An arm lever on a wearable support is stopped at both ends of its swing by two soft rings, one on each side of a fixed aluminium nose. Design what carries the rings.

Datum: the middle of the nose, along the axis of its cross hole. The nose is 22 mm wide and the hole is 6 mm. Each ring is polyurethane, 16 mm outside, 6 mm inside and 4 mm thick, and lies flat against the nose. The lever's walls are 2.5 mm thick, start 1.25 mm outside the nose on each side, and strike the rings on their rims.

A lever let go while raised may hit with about 600 N in all, shared by both rings. The rings wear, so a fitter must be able to replace them with hand tools. Rain and sweat reach this spot. 1,600 a year.

One headed pin through the nose carries both rings, and an E-clip on the far end lets a fitter change them.

Each ring takes 300 N only 2.5 mm outside the nose. On a 6 mm pin that is 750 N mm, or about 36 MPa, so the given hole is ample. The shank is ground to 5.95 mm and slides through nose and rings by hand.

The length under the head is 30.1 mm to the groove: 22 for the nose, 8 for the rings and 0.1 of play, so the rings are held but not squeezed. The groove is 5 mm in diameter for a standard clip, with 1.2 mm of pin left beyond it.

The head is 9 mm across and 1.8 mm high, enough to cover the ring's bore, so the piece turns from 10 mm bar. Stainless 420 would stand rain, but sweat pits it and the pin could then stick in the nose. It must be made of stainless 316, which at 36 MPa needs no hardening. Wet with sweat, the aluminium nose corrodes against any stainless pin and could still hold it fast, so the shank must be coated with waterproof grease when it is fitted and at each change of rings.

The model, in FreeCAD:

```python
"""Buffer pin. z = 0 is under the head, 15 mm from the middle of the nose, and the shank runs toward -z."""

import FreeCAD as App
import Part
from FreeCAD import Vector

PIN_D = 8
PIN_PLAY = 0.05
END_PLAY = 0.1
SMALL_PIN_D = 6
SMALL_PIN_HEAD = (9, 1.8)
SPRING_PIN_D = 10
CLIPS = {SMALL_PIN_D: (5, 11, 4.1, 0.7), PIN_D: (6, 12, 5.3, 0.7), SPRING_PIN_D: (8, 16, 6.5, 1)}  # DIN 6799 for each pin: groove, outside, gap, thickness
CLIP_PLAY, CLIP_LAND = 0.05, 1.2
NOSE_W = 22
BUFFER_L = 4


def turned(profile):
    """A solid of revolution about z from its (r, z) half section."""
    points = [Vector(r, 0, z) for r, z in profile]
    face = Part.Face(Part.makePolygon(points + points[:1]))
    return face.revolve(Vector(0, 0, 0), Vector(0, 0, 1), 360)


BUFFER_GRIP = NOSE_W + 2 * BUFFER_L + END_PLAY


def clip_pin_profile(d, grip, head):
    """From the top of its head to its end, with the groove for an E-clip."""
    (across, high), r, g, groove = head, (d - PIN_PLAY) / 2, CLIPS[d][0] / 2, -grip - CLIPS[d][3] - CLIP_PLAY
    return [(0, high), (across / 2, high), (across / 2, 0), (r, 0), (r, -grip), (g, -grip), (g, groove), (r, groove),
            (r, groove - CLIP_LAND + 0.4), (r - 0.4, groove - CLIP_LAND), (0, groove - CLIP_LAND)]


result = turned(clip_pin_profile(SMALL_PIN_D, BUFFER_GRIP, SMALL_PIN_HEAD))
Part.show(result)
```
